The electronics tray of an outdoor spraying drone is a milled aluminium box, closed by a flat 2 mm deck plate. The seam between them needs a seal against rain and spray drift.

- The deck is 232 × 124 mm with 9.5 mm corner radii. The seal follows its edge and may not stand out beyond it.
- Screws pass inside the seal. The nearest screw hole starts 4.3 mm from the deck's edge.
- When the screws have drawn the metal faces together, 1 mm of height is left for the seal.
- The tray's wall under the seal is 2 mm thick, and wider only at the pads for the screws.
- Screws are up to 63 mm apart, and the plate must not bow between them.
- The temperature is 0 to 40 °C.
- 150 are needed a year.

The seal has to fill a 1 mm gap without lifting a thin plate between screws that are 63 mm apart. Solid rubber squeezed that far would push the plate up, so I use soft closed-cell EPDM foam, 1.5 mm thick. Open-cell foam would let the rain seep through. The closed seam squeezes it by a third.

The ring is 3 mm wide, which leaves 1.3 mm to the nearest screw hole, so no screw pierces it. Between the screw pads the tray's wall carries only the outer 2 mm, which do the sealing; the inner 1 mm hangs free. Its outer edge is the deck's own outline, 232 × 124 mm with 9.5 mm corners. The inner corners have a radius of 6.5 mm, which keeps the width even all the way round.

It is one closed piece, with no joint that could leak. A laser cuts it from sheet, so 150 a year need no cutting die.

The model, in OpenSCAD:

```openscad
// Deck gasket.

$fn = 96;

GASKET_T = 1.5;
BODY_FRONT = -120;
BODY_REAR = 112;
BODY_HALF = 62;
TRAY_WALL = 2;
TRAY_CORNER = 7.5;
SEAL_W = 3;

eps = 0.01;

// A rounded rectangle between two limits in x.
module rounded(x, half, radius) {
    translate([x[0] + radius, -half + radius])
        offset(r = radius)
            square([x[1] - x[0] - 2 * radius, 2 * (half - radius)]);
}

// Its corners follow those of the tray.
module deck_plan(inset = 0) {
    rounded([BODY_FRONT + inset, BODY_REAR - inset], BODY_HALF - inset, TRAY_CORNER + TRAY_WALL - inset);
}

difference() {
    linear_extrude(GASKET_T)
        deck_plan();
    translate([0, 0, -eps])
        linear_extrude(GASKET_T + 2 * eps)
            deck_plan(SEAL_W);
}
```
